- The deck of a shaking machine tips ±19° about this shaft.
- Datum: midway between the bearings, along the axis.
- Bearings: bore 25, balls at 175, inner rings from 160.7 to 194.8 on both sides, held by grub screws.
- Two deck cheeks, bored 25 with keyways 8 wide, at -145 to -125 and 125 to 145. The deck's dowels set their spacing; the shaft must not force it.
- A drive lever with the same bore and keyway, at 105 to 125, needs an axial stop.
- Loads: 160 N m from the lever if the motor stalls at full tilt, and up to 1.1 kN at a bearing.
- Indoors, 300 a year.

Where lever and right cheek meet, 50 mm from the bearing, the moment is at most 1,100 × 50 = 55,000 N mm. A 25 mm section with a 4 mm keyseat has a modulus of about 1,250 mm³: 44 MPa. The full 160 N m adds about 57 MPa of shear. C45 takes that easily, so the bearings' bore sets the diameter.

I turn it from bar, 400 long, which leaves 5 mm beyond each ring. The middle stays at 30. Its right shoulder, at 105, stops the lever. The left shoulder ends at -124, 1 mm short of the cheek, so the dowels alone decide where the cheeks sit.

Two keyseats are milled in line. One of 18 serves the left cheek; one of 36 serves lever and right cheek together, so those two cannot be out of angle with each other.

The part in CadQuery (millimetres):

```python
"""Tilt shaft."""

import cadquery as cq

UP = (0, 0, 1)
RIGHT = (1, 0, 0)
SHAFT_D, SHAFT_MID_D, SHAFT_L = 25, 30, 400
ARM_T = 20
CHEEK_X = 125
LEVER_X = CHEEK_X - ARM_T
LEFT_SHOULDER = CHEEK_X - 1  # the shaft's left shoulder stands clear, so that the deck's dowels alone space the cheeks
KEYS = {14: (5, 5, 3), 18: (6, 6, 3.5), 25: (8, 7, 4)}  # DIN 6885 by shaft: width, height, depth in the shaft
SHAFT_KEYS = [(-CHEEK_X - ARM_T / 2, 18), (CHEEK_X, 36)]  # middle, length; the long one serves cheek and lever


def turned(outline):
    """The solid of an outline of (radius, z) about z."""
    return cq.Workplane("XZ").polyline(outline).close().revolve(360, (0, 0, 0), (0, 1, 0))


def keyseat(shaft, z, length):
    """The pocket of a DIN 6885 A key, on the +x side of a shaft along z."""
    width, height, depth = KEYS[shaft]
    plane = cq.Plane(origin=(shaft / 2 - depth, 0, z), xDir=UP, normal=RIGHT)
    return cq.Workplane(plane).slot2D(length, width).extrude(height + 3)


r, mid, end = SHAFT_D / 2, SHAFT_MID_D / 2, SHAFT_L / 2
shaft = turned([(0, -end), (r - 1, -end), (r, 1 - end), (r, -LEFT_SHOULDER), (mid, -LEFT_SHOULDER), (mid, LEVER_X), (r, LEVER_X), (r, end - 1), (r - 1, end), (0, end)])
for z, length in SHAFT_KEYS:
    shaft = shaft.cut(keyseat(SHAFT_D, z, length))

result = shaft
```
